- Top of a motion platform; customers drill and tap it wherever their equipment needs it.
- Datum: centre of the underside.
- It rests on three aluminium blocks, 292 x 134 mm, centred 316 mm out and 120° apart. Their outer corners are cut back to 399 mm from the centre.
- Each block sends six M8 screws up from below, at 0 and ±134 mm along it and ±48 mm across. They reach 12.6 mm into the table.
- Two 8 mm dowels (m6) per block, at ±134 mm on its long axis, are pressed into H7 holes in the table, 13 mm deep at most.
- At least 700 mm of plain face on top, and cover for the blocks.
- Load: 2 kN, possibly all at the centre.
- It moves with the payload, so mass counts. 40 a year.

Customers may drill anywhere, so ribs or pockets are out: the table is a solid disc, milled from 6061-T6 plate.

The outer screws lie √(134² + 364²) = 388 mm from the centre, so 800 mm diameter leaves 12 mm of edge and covers the blocks.

Thickness follows from stiffness and threads. Taken as a plate on a ring of 249 mm radius, 24 mm sags about 0.07 mm under 2 kN at the centre; 12 mm would sag eight times as much. Three separate blocks support it less evenly, so this is to be measured. The M8 threads are 16 mm deep and their drill holes just under 20 mm; the drill's point goes 2 mm further, which leaves about 2 mm of unbroken top. Customers must keep deeper holes off those 18 spots and the six dowels. The disc weighs π × 0.4² × 0.024 × 2,700 = 33 kg.

The top edge has a 1.5 mm chamfer for hands and slings.

The model, in FreeCAD:

```python
"""Table."""

import FreeCAD as App
import Part
from FreeCAD import Vector

EDGE = 0.5  # lead-in of the dowel holes, and the break on the lower edge
PITCH = {3: 0.5, 4: 0.7, 5: 0.8, 6: 1, 8: 1.25}
SIDES = (0, 120, 240)
LEG_PLANE = 316  # LEG_PLANE is the distance from the table's centre to the middle of each block
TABLE_D, TABLE_T, TABLE_EDGE = 800, 24, 1.5  # a solid plate, which the user taps to suit the load
BLOCK_SCREW_X, BLOCK_SCREW_Y = 134, 48  # clear of the joints bolted under the blocks, so that the table comes off by itself
BLOCK_SCREWS = [(i * BLOCK_SCREW_X, j * BLOCK_SCREW_Y) for i in (-1, 0, 1) for j in (-1, 1)]
BLOCK_DOWELS = [(-BLOCK_SCREW_X, 0), (BLOCK_SCREW_X, 0)]
DOWEL_D = 8
DOWEL_HOLE_DEPTH = 13
BLOCK_THREAD_DEPTH = 16
SECTORS = [App.Rotation(Vector(0, 0, 1), side) for side in SIDES]


def blind(p, d, depth):
    return Part.makeCylinder(d / 2, depth, p)


def drill_depth(size, depth):
    return depth + 3 * PITCH[size]


def tapped(p, size, depth):
    return [blind(p, size, depth), blind(p, size - PITCH[size], drill_depth(size, depth))]


def lead_in(p, d):
    return Part.makeCone(d / 2 + EDGE, d / 2, EDGE, p)


def on_table(points):
    """Points of the three blocks, on the table."""
    return [sector.multVec(Vector(x, y - LEG_PLANE, 0)) for sector in SECTORS for x, y in points]


part = Part.makeCylinder(TABLE_D / 2, TABLE_T)
part = part.makeChamfer(TABLE_EDGE, [e for e in part.Edges if e.CenterOfMass.z > TABLE_T - 0.01])
part = part.makeChamfer(EDGE, [e for e in part.Edges if e.CenterOfMass.z < 0.01])

holes = []
for p in on_table(BLOCK_SCREWS):
    holes += tapped(p, 8, BLOCK_THREAD_DEPTH)
for p in on_table(BLOCK_DOWELS):
    holes += [blind(p, DOWEL_D, DOWEL_HOLE_DEPTH), lead_in(p, DOWEL_D)]

result = part.cut(holes).removeSplitter()
Part.show(result)
```
